A camera pod pans between two fork cheeks, under water. On one side this pin carries it and brings its wires in.

Depths run inward from the seat in the cheek's outer side, along the pan axis:
- Seat: in a recess 24.5 mm across, 4 deep at its middle, with M2 threads 9.3 mm either side of the axis.
- Cheek bore: 15 mm to depth 0.75, 12.5 to 8.2, then 10.1 to the inner face at 9. An O-ring of 1 mm cord lies on each step, to be squeezed to 0.75.
- The pod's wiper, O-ring and 10 mm bearing run on the pin from 9 to 16. It must slide out, to free the pod.
- A 5 mm wire bore in the cheek meets the pin from the side at depth 4. The harness, with small plugs on its end, goes on into the pod.
- Load: 200 N across the bearing.
- IP67, 40 a year.

The pin must be bearing journal, seal and cable duct at once, so I turn it in one piece from 316, with a smooth, rustproof surface for the pod's O-ring.

The journal is 9.98 mm, a sliding fit in the bearing, and reaches to 16.5. Behind it a 12.47 mm body fills the cheek's bore and ends at 7.45, which leaves 0.75 for the inner O-ring. The flange, 24 x 2 mm, squeezes the outer ring by the same amount as it lands. Two countersunk M2 screws hold it.

A 5 mm bore runs through the pin, and a 5 mm side hole meets the wire bore. Threading plugs round that corner is hard, so the outer end is open and tapped M6: the harness is drawn straight out, then led back down the cheek, and a sealed set screw shuts the hole. The inner mouth is chamfered to spare the wires.

The 200 N acts about 7 mm beyond the end of the body: 1.4 N m / 91 mm³ = 15 MPa.

The model, in build123d:

```python
"""Trunnion. Its flange lands on the cheek's seat at z = 0 and Z points outward, so a depth of 4 is z = -4. The cheek's wire bore comes from -Y."""

from typing import NamedTuple
from build123d import *

PITCH = {1.6: 0.35, 2: 0.4, 2.5: 0.45, 3: 0.5, 4: 0.7, 5: 0.8, 6: 1, 8: 1.25}
CLEAR = {1.6: 1.8, 2: 2.2, 2.5: 2.7, 3: 3.4, 4: 4.5, 5: 5.5, 6: 6.6, 8: 8.4}
SUNK_HEAD = {1.6: 3, 2: 4.5}
SLIP_FIT = 0.02


class Holes(NamedTuple):
    """A set of like holes, entered from a plane whose normal points out of the piece."""
    name: str
    face: Plane
    spots: list
    d: float
    depth: float
    pitch: float = 0  # tapped
    through: bool = False
    counterbore: tuple = ()  # diameter, depth
    countersink: float = 0
    reamed: bool = False


class Turned(NamedTuple):
    """A round piece about Z. Outlines run upward as (diameter, z), or (diameter, z, radius) at the end of an arc."""
    outside: list
    inside: list = []
    grooves: list = []  # from, to, diameter of the floor
    recesses: list = []  # the same, inside
    threads: list = []  # male, diameter, pitch, from, to


def top(z): return Plane((0, 0, z), (1, 0, 0), (0, 0, 1))  # spots are x, y


def right(y): return Plane((0, y, 0), (1, 0, 0), (0, -1, 0))  # x, z


PAN_BEARING, TRUNNION_SEAT, FLANGE_D, FLANGE_T, WIRE_Y, WIRE_D = (10, 15, 3), 24, 24, 2, 20, 5
JOURNAL_D, TRUNNION_L, TRUNNION_BODY, BODY_DEEP, FACE_GLAND, PLUG_THREAD = PAN_BEARING[0] - SLIP_FIT, 16.5, 12.5, 8.2, 0.75, 5.6
TRUNNION_SPOTS = [(-9.3, 0), (9.3, 0)]
TRUNNION = Turned([(JOURNAL_D - 0.8, -TRUNNION_L), (JOURNAL_D, 0.8 - TRUNNION_L), (JOURNAL_D, FACE_GLAND - BODY_DEEP), (TRUNNION_BODY - 0.63, FACE_GLAND - BODY_DEEP),
                   (TRUNNION_BODY - 0.03, FACE_GLAND - BODY_DEEP + 0.3), (TRUNNION_BODY - 0.03, 0), (FLANGE_D, 0), (FLANGE_D, FLANGE_T - 0.3), (FLANGE_D - 0.6, FLANGE_T)],
                  [(WIRE_D + 1.6, -TRUNNION_L), (WIRE_D, 0.8 - TRUNNION_L), (WIRE_D, FLANGE_T - PLUG_THREAD), (6, FLANGE_T - PLUG_THREAD), (6, FLANGE_T)],
                  threads=[(False, 6, PITCH[6], FLANGE_T - PLUG_THREAD, FLANGE_T)])  # the harness is drawn through the open trunnion, which a screw then shuts
TRUNNION_HOLES = [Holes("flange screws", top(FLANGE_T), TRUNNION_SPOTS, CLEAR[2], FLANGE_T, through=True, countersink=SUNK_HEAD[2]),
                  Holes("wire way", right(-TRUNNION_BODY / 2), [(0, WIRE_Y - TRUNNION_SEAT)], WIRE_D, TRUNNION_BODY / 2 - 1.5, through=True)]


def spun(points):
    """The solid that an outline of (radius, z) gives about Z."""
    with BuildPart() as solid:
        with BuildSketch(Plane.XZ):
            with BuildLine():
                for a, b in zip(points[-1:] + points, points):
                    if a[:2] != b[:2]:
                        RadiusArc(a[:2], b[:2], -b[2]) if len(b) > 2 else Line(a[:2], b[:2])
            make_face()
        revolve(axis=Axis.Z)
    return solid.part


def ring(bore, d, z0, z1):
    return spun([(bore / 2, z0), (d / 2, z0), (d / 2, z1), (bore / 2, z1)])


def revolved(shape):
    """A turned piece with its grooves and recesses."""
    inside = shape.inside or [(0, shape.outside[0][1])]
    if inside[-1][0] == 0 and shape.outside[-1][0]:
        inside = inside + [(0, shape.outside[-1][1])]
    with BuildPart() as piece:
        add(spun([(d / 2, *rest) for d, *rest in shape.outside + inside[::-1]]))
        for z0, z1, d in shape.grooves:
            add(ring(d, d + 8, z0, z1), mode=Mode.SUBTRACT)
        for z0, z1, d in shape.recesses:
            add(ring(0, d, z0, z1), mode=Mode.SUBTRACT)
    return piece.part


def drill(*sets):
    """Cuts sets of holes into the piece that is being built. A blind thread has two pitches of core hole under it, and the drill's point."""
    for holes in sets:
        r, core = holes.d / 2, (holes.d - holes.pitch) / 2
        side = [(r, -holes.depth)]
        if holes.countersink:
            side += [(r, r - holes.countersink / 2), (holes.countersink / 2, 0)]
        elif holes.counterbore:
            side += [(r, -holes.counterbore[1]), (holes.counterbore[0] / 2, -holes.counterbore[1]), (holes.counterbore[0] / 2, 0)]
        else:
            side += [(r, 0)]
        end = -holes.depth - 2 * holes.pitch
        floor = [(0, -holes.depth)] if holes.through else [(0, end - 0.6 * core), (core, end), (core, -holes.depth)]
        tool = spun(floor + side + [(0, 0)])
        for spot in holes.spots:
            add(holes.face.location * Pos(spot) * tool, mode=Mode.SUBTRACT)


with BuildPart() as trunnion:
    add(revolved(TRUNNION))
    drill(*TRUNNION_HOLES)

result = trunnion.part
```
